Each arm of a spraying drone is a 40 mm laminate tube held at its root between two half clamps. Design the lower half, which joins the tube to the hub's lower plate. 12,000 a year are needed.

Datum: tube axis, above the dowel.

- The plate's top face is 23 mm below the axis; the plate is 3 mm thick.
- M4 screws come up through the plate at ±17 mm along and ±24 mm across, and reach 16 mm below the axis.
- The upper half's M4 screws come down at the same four places and reach 7 mm below the axis.
- A 4 mm dowel stands upright in the middle, through the plate and into the tube's underside. It sets the tube's roll and reach.
- The tube ends 25 mm inboard of the dowel; the plate's edge is 28 mm outboard.
- At peak the arm brings 104 N m of upward bending.
- Outdoors, with pesticide mist.

The section is the same along the whole arm, so I extrude it in 6061-T6, saw it to 50 mm and anodise it against the spray. That length uses the whole tube end. If the pressure falls off evenly toward the middle, its resultants lie 33 mm apart, and 104 N m becomes about 3.1 kN on the inner end.

A 2.5 mm arch cradles the tube. Its 14 mm wide crown stands on the plate, so the load goes straight down, and a leg 8 mm wide stands on each side under the screws.

Each leg has M4 threads right through. The screws from below and above use the same hole and stay 9 mm apart, so no nuts are needed.

The top faces stop 0.3 mm short of the axis, so the halves close on the tube and not on each other. The dowel hole in the crown is reamed.

The model, in build123d:

```python
"""Root saddle, drawn upside down: z points from the tube axis down to the plate."""

import math
from collections import namedtuple
from build123d import *

PITCH = {3: 0.5, 4: 0.7, 5: 0.8, 6: 1.0}  # ISO metric coarse
TUBE_D = 40
DOWEL_D = 4
PLATE_IN = 23
CLAMP_LEN = 50
CLAMP_W = 56
CLAMP_LEG = 8
CLAMP_GAP = 0.3
CLAMP_SCREW_Y = (CLAMP_W - CLAMP_LEG) / 2
CLAMP_SCREWS = [(x, y) for x in (-17, 17) for y in (-CLAMP_SCREW_Y, CLAMP_SCREW_Y)]
DOWN = (0, 0, -1)
ON_END = (Align.CENTER, Align.CENTER, Align.MIN)
Bore = namedtuple("Bore", "at along d depth thread ream sink", defaults=[0, False, 0])  # thread: tapped length; sink: countersink diameter


def tan(degrees):
    return math.tan(math.radians(degrees))


def drill(bores):
    """Drilled holes with the drill's point; a thread is drawn at its major diameter."""
    for b in bores:
        core = b.d - PITCH[b.d] if b.thread else b.d
        with Locations(Plane(origin=b.at, z_dir=b.along)):
            Cylinder(core / 2, b.depth, align=ON_END, mode=Mode.SUBTRACT)
            if b.thread:
                Cylinder(b.d / 2, b.thread, align=ON_END, mode=Mode.SUBTRACT)
            if b.sink:
                Cone(b.sink / 2, 0, b.sink / 2, align=ON_END, mode=Mode.SUBTRACT)
            with Locations((0, 0, b.depth)):
                Cone(core / 2, 0, core / 2 / tan(59), align=ON_END, mode=Mode.SUBTRACT)


def clamp_section():
    """Half of a root clamp: an arch between two legs, the crown against the plate."""
    with BuildSketch() as section:
        Circle(PLATE_IN - 0.5)
        with Locations((0, PLATE_IN - 1.5)):
            Rectangle(14, 3)
        with GridLocations(CLAMP_W - CLAMP_LEG, 1, 2, 1):
            Rectangle(CLAMP_LEG, 2 * PLATE_IN)
        Circle(TUBE_D / 2, mode=Mode.SUBTRACT)
        split(bisect_by=Plane.XZ.offset(-CLAMP_GAP), keep=Keep.BOTTOM)
        fillet([v for v in section.vertices() if 5 < v.Y < PLATE_IN - 1], 1)
    return section.sketch


def clamp_blank():
    with BuildPart() as piece:
        with BuildSketch(Plane.YZ):
            add(clamp_section())
        extrude(amount=CLAMP_LEN / 2, both=True)
    return piece.part


ROOT_SADDLE_BORES = [Bore((x, y, PLATE_IN), DOWN, 4, PLATE_IN + 4, PLATE_IN + 2) for x, y in CLAMP_SCREWS] + [Bore((0, 0, PLATE_IN), DOWN, DOWEL_D, 6, ream=True)]
blank = clamp_blank()
bores = ROOT_SADDLE_BORES

with BuildPart() as piece:
    add(blank)
    drill(bores)

result = piece.part
```
